Behind the wrist of a waterjet robot, a small servo motor sticks out and must be shut in against spray and grit. Distances run rearward from the axis on which the wrist bends. The wrist's body ends in a flat face at 30 mm, about 80 mm wide along that axis and 92 mm high, with four M4 threads 44 mm apart in width and 77 mm in height. The motor is 60 mm square as far as 44 mm, then 50 mm square as far as 66 mm. The wrist swings by ±140° inside a fork whose root lies 99 mm from the axis, and whose cheek is 50 mm to one side of the wrist's middle. A faced land for the axis's seal stands out from the cheek to 42 mm from the middle, and reaches as far as 50 mm from the axis. Castings near the fork need several millimetres of air. Plan for 1,500 a year.

A seamless cup with one flat joint keeps water out best. Sand-cast A356 is light, takes paint, and needs machining only at the rim and the screws.

The swing limits the length. The cap ends 84 mm from the axis, and its rear edge is rounded by 4 mm. The outermost point of that edge then circles at 94 mm, 5 mm clear of the fork's root; a sharp edge would leave less than 4.

The seal's land limits the width. Flush with the wrist's body, at 40 mm from the middle, the cap would pass the land by only 2 mm, where a casting needs several. So each side stands 2 mm further in, at 38 mm from the middle, and has 4 mm of air.

Inside, the room is about 67 mm square and 77 mm deep from the axis, so it misses the motor by 3 mm at the sides and 11 mm at the end. The walls are 4.5 mm at the sides and 12.5 mm above and below, where the screws run through. Their heads sink 14 mm into the back, so nothing stands out in the swing. The rim is faced to take liquid gasket.

CAD program (CadQuery, mm):

```python
"""Motor cap. The origin is the wrist's middle, on the axis on which it bends. x runs forward, so distances to the rear are negative; y runs along the axis, and z up."""

import cadquery as cq

STOCK = 3
CLEAR = {3: 3.4, 4: 4.5, 5: 5.5, 6: 6.6, 8: 9, 10: 11, 12: 13, 16: 18}
WRIST_HALF_Y = 40
WRIST_HALF_Z = 46
WRIST_REAR = -30
WRIST_TAIL = -84
CAP_EDGE = 4  # the cap swings 5 mm clear of the fork's root, both as cast
CAP_HALF_Y = WRIST_HALF_Y - 2  # the cap's sides, as cast, pass the faced land of the seal by 4 mm
WRIST_ROOM = 33 + 0.5
WRIST_ROOM_CORNER = 9 + 0.5
WRIST_CAP_THREADS = [(y, z) for y in (-22, 22) for z in (-38.5, 38.5)]
CAP_SPOTS_END = WRIST_TAIL + 14


def block(half_y, half_z, r, start, end, draft, edge):
    """An outline extruded along an axis, drafted toward its end, whose edge is rounded."""
    outline = cq.Sketch().rect(2 * half_z, 2 * half_y).vertices().fillet(r)
    return (
        cq.Workplane("ZY", origin=(start, 0, 0))
        .placeSketch(outline)
        .extrude(start - end, taper=draft)
        .faces("<X")
        .edges()
        .fillet(edge)
    )


motor_cap_skin = block(CAP_HALF_Y, WRIST_HALF_Z, 5, WRIST_REAR + STOCK, WRIST_TAIL, 1.1, CAP_EDGE)
motor_cap_room = block(WRIST_ROOM, WRIST_ROOM, WRIST_ROOM_CORNER, WRIST_REAR + STOCK, WRIST_TAIL + 7, 2, 5)

cap_sole = cq.Workplane("YZ", origin=(WRIST_REAR, 0, 0)).rect(104, 104).extrude(5)
cap_spots = (
    cq.Workplane("YZ", origin=(WRIST_TAIL - 1, 0, 0))
    .pushPoints(WRIST_CAP_THREADS)
    .circle(8 / 2)
    .extrude(CAP_SPOTS_END - (WRIST_TAIL - 1))
)
cap_holes = (
    cq.Workplane("YZ", origin=(CAP_SPOTS_END - 0.5, 0, 0))
    .pushPoints(WRIST_CAP_THREADS)
    .circle(CLEAR[4] / 2)
    .extrude(WRIST_REAR - CAP_SPOTS_END + 1)
)

result = motor_cap_skin.cut(motor_cap_room).cut(cap_sole).cut(cap_spots).cut(cap_holes)
```
